This plate carries the gear train of a dial indicator, on a case rim of 26.5 mm radius. From its centre, with x along the spindle, it holds jewels 2.5 mm across and 1.2 mm thick at (−8.47, 3.56), (0, 0), (5.70, 2.78) and (0, 9.8); posts with 3.03 mm spigots at (12.5, 7.5), (4, 19), (−8, 16.5) and (−13.8, 12.3); and 2.02 mm pins at (−20.7, −9.4) and (7.9, 14.1). Two 1.5 mm dowels in the case, at (23.9, 0) and (−21.5, 6.5), must fix the gear mesh. Three M2 pan screws, heads 1.6 mm high, hold it at 23 mm radius (30°, 150°, 270°), with 0.3 mm free above its front. Two M1.6 screws enter 1.8 mm from behind at (−1, −10.6) and (7, −10.6). A 3 mm assembly peg passes at (−8.47, 7.46). 1,500 a year.

Everything here depends on the holes' positions. The disc, 26.2 mm in radius, is laser-cut from C260 brass, and then every hole is drilled in one jig. The seats and dowel holes are reamed to size in it, since a drill alone can cut 0.02 mm over and lose the jewels' press. The two M1.6 holes, drawn at full thread size, are drilled 1.25 mm and tapped. Jewels, posts and dowels thus share one set-up, and no fit relies on a cut edge.

At 2 mm thick it holds the jewels' full 1.2 mm, and the 1.8 mm of the M1.6 screws ends just under the front.

Jewel seats are 2.48 mm, 0.02 mm tight. Post seats are 3.0 mm and pin seats 2.0 mm, for press fits. The dowel holes are 1.52 mm, so the plate slips on with 0.02 mm of play. The dowels are 46 mm apart, which keeps the angle close.

The M2 heads sink into pockets 4.5 mm across and 1.5 mm deep, and stand only 0.1 mm above the front. A 0.5 mm floor carries them, with 2.4 mm holes that leave the locating to the dowels.

The part in FreeCAD (millimetres):

```python
"""Plate."""

import FreeCAD as App
import Part
from FreeCAD import Vector
from math import acos, cos, degrees, radians, sin, sqrt

PRESS = 0.02


def polar(r, angle, about=(0, 0)):
    return about[0] + r * cos(radians(angle)), about[1] + r * sin(radians(angle))


SCREW_CIRCLE_R = 23
CASE_SCREWS = [polar(SCREW_CIRCLE_R, a) for a in (30, 150, 270)]
PLATE_DOWELS = [(23.9, 0), (-21.5, 6.5)]
M1_6 = 1.6
DOWEL_D = 1.5
PIN_D = 2
ANCHOR_X = -20.7
SPRING_Y = -9.4
GUIDE_SCREWS = [(-1, -10.6), (7, -10.6)]
MODULE = 0.3
SHIFT = 0.4
RACK_PINION, GREAT_WHEEL, PINION = 11, 49, 12
IDLER_WHEEL, COUNTER_WHEEL = 30, 48  # 10 : 1, and the counter turns the same way
MESH_GAP = 0.04  # on each centre distance; the hairspring takes up the backlash
RACK_TOP = 2.05
RACK_LINE = RACK_TOP - MODULE
CENTRE, COUNTER = (0, 0), (0, 9.8)
GREAT_Y = RACK_LINE + MODULE * (RACK_PINION / 2 + SHIFT) + MESH_GAP
GREAT_R, IDLER_R, IDLER_REACH = (MODULE * (teeth + PINION) / 2 + MESH_GAP for teeth in (GREAT_WHEEL, IDLER_WHEEL, COUNTER_WHEEL))
GREAT = (-sqrt(GREAT_R**2 - GREAT_Y**2), GREAT_Y)
IDLER = polar(IDLER_R, 90 - degrees(acos((IDLER_R**2 + COUNTER[1] ** 2 - IDLER_REACH**2) / (2 * IDLER_R * COUNTER[1]))))
WINDOW_R = 3.9
JEWEL_D = 2.5
JEWEL_SEAT_D = JEWEL_D - PRESS
PLATE_R = 26.2
PLATE_T = 2
PLATE_HOLE, PLATE_POCKET, PLATE_FLOOR = 2.4, 4.5, 0.5
PEG, PEG_D = (GREAT[0], GREAT_Y + WINDOW_R), 3  # until the rack pinion meshes with the spindle's rack, a peg through this hole and the great wheel keeps the hairspring wound
POST_SEAT_D = 3
BRIDGE_POSTS, COCK_POSTS = [(12.5, 7.5), (4, 19)], [(-8, 16.5), (-13.8, 12.3)]
HAIR_T = 0.1
HAIR_H = 0.6
HAIR_ANGLE = 210
STUD_R = 9
HAIR_HOLE = 0.8
HAIR_ASIDE = (sqrt(HAIR_HOLE**2 - HAIR_H**2) - HAIR_T) / 2  # the flat of a pin wedges the outer tail's edges against the stud's cross hole
HAIR_STUD = polar(HAIR_ASIDE, HAIR_ANGLE + 90, polar(STUD_R, HAIR_ANGLE + 180, COUNTER))
PLATE_SEATS = {JEWEL_SEAT_D: [GREAT, CENTRE, IDLER, COUNTER], POST_SEAT_D: BRIDGE_POSTS + COCK_POSTS, PIN_D: [(ANCHOR_X, SPRING_Y), HAIR_STUD],
               DOWEL_D + PRESS: PLATE_DOWELS}


def drills(d, places, floor=0):
    return [Part.makeCylinder(d / 2, PLATE_T - floor, Vector(x, y, floor)) for x, y in places]


holes = []
for d, places in PLATE_SEATS.items():
    holes += drills(d, places)

holes += drills(M1_6, GUIDE_SCREWS)
holes += drills(PEG_D, [PEG])
holes += drills(PLATE_HOLE, CASE_SCREWS)
pockets = drills(PLATE_POCKET, CASE_SCREWS, PLATE_FLOOR)

result = Part.makeCylinder(PLATE_R, PLATE_T).cut(holes).cut(pockets)
Part.show(result)
```
